Next to the motor of a small servo runs a compound gear on a fixed 1.5 mm steel pin, at about 2,700 rpm in grease. Take its axis and lower thrust seat as datum. A 9-tooth brass pinion (module 0.3, 20°, shifted out 0.42 module) stands 9 mm away at z -0.45 to 1.75 and drives it at 9:51. On that same far axis it drives an acetal wheel at 10:50 (module 0.3, 20°, shifted in 0.4 module), which lies at z 1.5 to 3.0 and overlaps it. Another gear rests on top, with its underside at z 3.45. At stall it passes on 0.012 N·m. The servo lives between -20 and 60 °C, and 200,000 gears are needed a year.

The load is light: 0.012 N·m on a 1.5 mm pitch radius is about 8 N. The speed and the brass and acetal mates matter more, so I mould it in unfilled PA6, which is unlike both and has no glass to wear them.

The 51-tooth wheel is only 0.9 mm wide, because the next wheel passes just above it; the gap is 0.55 mm as placed. The 10-tooth pinion stands on it and brings the height to 3.35 mm, where its end face carries the gear above. Its outward shift leaves 0.47 mm of material between root and bore.

The bore is 1.54 mm, giving 0.04 mm of play on the pin, with a lead-in at the top where the pin enters. A 0.2 mm recess in the underside keeps the gate marks off the thrust face.

The model, in build123d:

```python
"""First gear. Its lower face is at z = 0; as placed, that face stands THRUST above the lower thrust seat."""

import math
from collections import namedtuple
from build123d import *

Mesh = namedtuple("Mesh", "module pressure_angle pinion wheel shift width pinion_thinning wheel_thinning")
MESH_1 = Mesh(0.3, 20, 9, 51, 0.42, 0.9, 0, 0.2)
MESH_2 = Mesh(0.3, 20, 10, 50, 0.4, 1.5, 0.05, 0.1)
THRUST = 0.05
GEAR_1_Z = 22.6
GEAR_3_Z = 26
GEAR_1_H = GEAR_3_Z - THRUST - GEAR_1_Z
GEAR_1_RECESS = (2.4, 6.4, 0.2)
PIN_D = 1.5
GEAR_BORE_D = PIN_D + 0.04
PIN_LEAD_IN = 0.2
ON_BASE = (Align.CENTER, Align.CENTER, Align.MIN)


def level(z):
    return Plane.XY.offset(z)


def polar(radius, angle):
    return radius * math.cos(angle), radius * math.sin(angle)


def tooth_outline(module, pressure_angle, teeth, shift, thinning, z, turn):
    """Involute spur teeth with round roots at height z; the first tooth is turned by `turn` pitches from +x."""
    alpha, pitch = math.radians(pressure_angle), 2 * math.pi / teeth
    base = module * teeth / 2 * math.cos(alpha)
    tip, root = module * (teeth / 2 + 1 + shift), module * (teeth / 2 - 1.25 + shift)
    start = max(base, root + 0.3 * module)
    radii = (start, (start + tip) / 2, tip)

    def half_angle(radius):
        angle = math.acos(base / radius)
        return (math.pi / 2 + 2 * shift * math.tan(alpha) - thinning) / teeth + math.tan(alpha) - alpha - math.tan(angle) + angle

    rising, falling = [polar(r, -half_angle(r)) for r in radii], [polar(r, half_angle(r)) for r in reversed(radii)]
    with BuildLine() as tooth:
        ThreePointArc(*rising)
        ThreePointArc(rising[-1], (tip, 0), falling[0])
        ThreePointArc(*falling)
        ThreePointArc(falling[-1], polar(root, pitch / 2), polar(start, pitch - half_angle(start)))
    with BuildSketch(level(z)) as outline:
        add(Face(Wire([edge.rotate(Axis.Z, (k + turn) * 360 / teeth) for k in range(teeth) for edge in tooth.edges()])))
    return outline.sketch


def wheel_outline(mesh, z):
    return tooth_outline(mesh.module, mesh.pressure_angle, mesh.wheel, -mesh.shift, mesh.wheel_thinning, z, 0)


def pinion_outline(mesh, z, toward=180):
    """With a gap toward its wheel."""
    return tooth_outline(mesh.module, mesh.pressure_angle, mesh.pinion, mesh.shift, mesh.pinion_thinning, z, (toward * mesh.pinion / 360 + 0.5) % 1)


def pin_bore(diameter, depth):
    """A plain bore for a gear pin, upward from its lead-in at z = 0."""
    with BuildPart() as bore:
        Cylinder(diameter / 2, depth, align=ON_BASE)
        Cone(diameter / 2 + PIN_LEAD_IN, diameter / 2, PIN_LEAD_IN, align=ON_BASE)
    return bore.part


width, (hub_r, rim_r, depth) = MESH_1.width, GEAR_1_RECESS
with BuildPart() as gear:
    extrude(wheel_outline(MESH_1, 0), amount=width)
    with BuildSketch(Plane.XZ):
        Polygon((hub_r, 0), (rim_r, 0), (rim_r - depth, depth), (hub_r + depth, depth), align=None)
    revolve(axis=Axis.Z, mode=Mode.SUBTRACT)
    extrude(pinion_outline(MESH_2, width, toward=0), amount=GEAR_1_H - width)
    with Locations(Location((0, 0, GEAR_1_H), (180, 0, 0))):
        add(pin_bore(GEAR_BORE_D, GEAR_1_H), mode=Mode.SUBTRACT)

result = gear.part
```
